Two identical spars carry the light, flat wings of a penguin robot from a circuit board in its body. Design one; two are needed a year.

Datum, seen from above: the middle of the wheel axle.

- The board is 61 mm wide, centred. The spars lie on its top, across it, 17 mm ahead of the axle and 27 mm behind it.
- Soldered eyes hold each spar down, 10 mm either side of the middle.
- The wings rest on both spars; card straps, glued over the arms and their cut ends, tie them to the wings. Each wing's centre of area is about 73 mm out and 45 mm behind the axle.
- The spars must stay hidden: the wing's front edge runs from 85 mm out and 27 mm ahead to 136 mm out and 72 mm behind.
- A hand may press 7 N on a wing, 110 mm out and 5 mm behind the axle, and the wing must spring back.

Straight spars would leave the wings' centre of area 18 mm behind the rear one, so the wings would droop backward. I keep the middle 93 mm straight, to lie flat on the board, then sweep both arms back by 40°. At 73 mm out the rear spar is then 46 mm behind the axle, level with the centre of area. The tips end 111 mm out, under the wing.

The press bends the spar over the board's edge, 30.5 mm out. It lands 22 mm ahead of the front arm, and the arms lie 34 mm apart, so the front spar takes up to 7 × (34 + 22)/34 = 11.5 N, 65.5 mm beyond the edge: 753 Nmm. The sweep puts that load 38.6 mm behind the wire's straight length, which adds a twist of 11.5 × 38.6 = 444 Nmm. In 2 mm wire that is 960 MPa of bending and 283 MPa of shear, together worth √(960² + 3 × 283²) = 1,080 MPa: too much for soft steel, well within spring steel. Wire of 1.5 mm would see about 2,550 MPa and stay bent.

The bends have a 9 mm radius, gentle enough for hard wire. Tinning lets the solder of the eyes take.

CAD program (CadQuery, mm):

```python
"""Spar. One wire from wing to wing, straight across the board and swept back at both ends.

The origin is the middle of the wire's straight length, on its centreline, not the wheel axle; +Y points to the robot's back.
"""

import math

import cadquery as cq

SPAR_D = 2
SPAR_MIDDLE, SPAR_ARM, SPAR_SWEEP, SPAR_R = 100, 80, 40, 9

sweep = math.radians(SPAR_SWEEP)
knee = SPAR_MIDDLE / 2
tip_x, tip_y = knee + SPAR_ARM * math.cos(sweep), SPAR_ARM * math.sin(sweep)

# the bend starts and ends this far from the knee
bend = SPAR_R * math.tan(sweep / 2)
bend_x, bend_y = knee + bend * math.cos(sweep), bend * math.sin(sweep)

path = (
    cq.Workplane("XY")
    .moveTo(tip_x, tip_y)
    .lineTo(bend_x, bend_y)
    .tangentArcPoint((knee - bend, 0), relative=False)
    .lineTo(bend - knee, 0)
    .tangentArcPoint((-bend_x, bend_y), relative=False)
    .lineTo(-tip_x, tip_y)
)

tip_plane = cq.Plane(
    origin=(tip_x, tip_y, 0),
    xDir=(0, 0, 1),
    normal=(-math.cos(sweep), -math.sin(sweep), 0),
)
spar = cq.Workplane(tip_plane).circle(SPAR_D / 2).sweep(path)

result = spar
```
